Current must pass from a fixed copper bar to the moving stem of a 35 kV vacuum interrupter. Measure from the stem's axis, and upward from the bar's top face.

- Stem: 36 mm across; it slides 18 mm along its axis.
- A bought louvred band, 17.5 mm wide, makes the contact. It is 1.2 mm thick when free and works at 0.8 mm.
- Bar: 40 × 8 mm, ending 92 mm before the axis.
- An epoxy housing surrounds the stem. Its only way in is a side window 56.2 mm wide and 20.2 mm high, level with the bar's top.
- The interrupter's body begins 22 mm up.
- The part is fitted with the stem already in place.
- Current: 26.4 A steady, 31.5 kA for 1 s.
- Indoors; make 900 a year, one for each phase.

The stem is already in place when this part goes in, so a closed ring is ruled out. It is a fork instead: it slides in through the window and its open mouth passes over the stem.

The mouth is 37.6 mm wide, which leaves 0.8 mm all round the 36 mm stem, the band's working thickness. The prongs reach 22 mm past the axis, so the band can grip a full half of the stem.

Outside, the fork is 56 × 20 mm and so fills the window with 0.2 mm to spare. The 20 mm also covers the 17.5 mm band and stays 2 mm under the interrupter. Each prong is 9.2 mm wide. Even if all 31.5 kA went through the two, it would be 31,500 / 368 = 86 A/mm² for 1 s, which warms copper by about 40 K.

The tail overlaps the bar by 58 mm for brazing. The fork is milled from copper bar, which gives the band a true seat.

The part in OpenSCAD (millimetres):

```openscad
// Sliding contact.

$fn = 96;

STEM_D = 36;
FORK_W = 56;
FORK_T = 20;
FORK_LAP = [-150, -92];
FORK_TIP = 22;
FORK_GAP = STEM_D + 1.6;

// A slot along x, length between centres.
module slot(length, width) {
    hull()
        for (x = [-length / 2, length / 2])
            translate([x, 0])
                circle(d = width);
}

// A rectangle between limits, with round corners.
module rounded(u, v, radius) {
    offset(r = radius)
        translate([u[0] + radius, v[0] + radius])
            square([u[1] - u[0] - 2 * radius, v[1] - v[0] - 2 * radius]);
}

// a fork round the moving stem
linear_extrude(height = FORK_T)
    difference() {
        rounded([FORK_LAP[0], FORK_TIP], [-FORK_W / 2, FORK_W / 2], 5);
        translate([FORK_TIP, 0])
            slot(2 * FORK_TIP, FORK_GAP);
    }
```
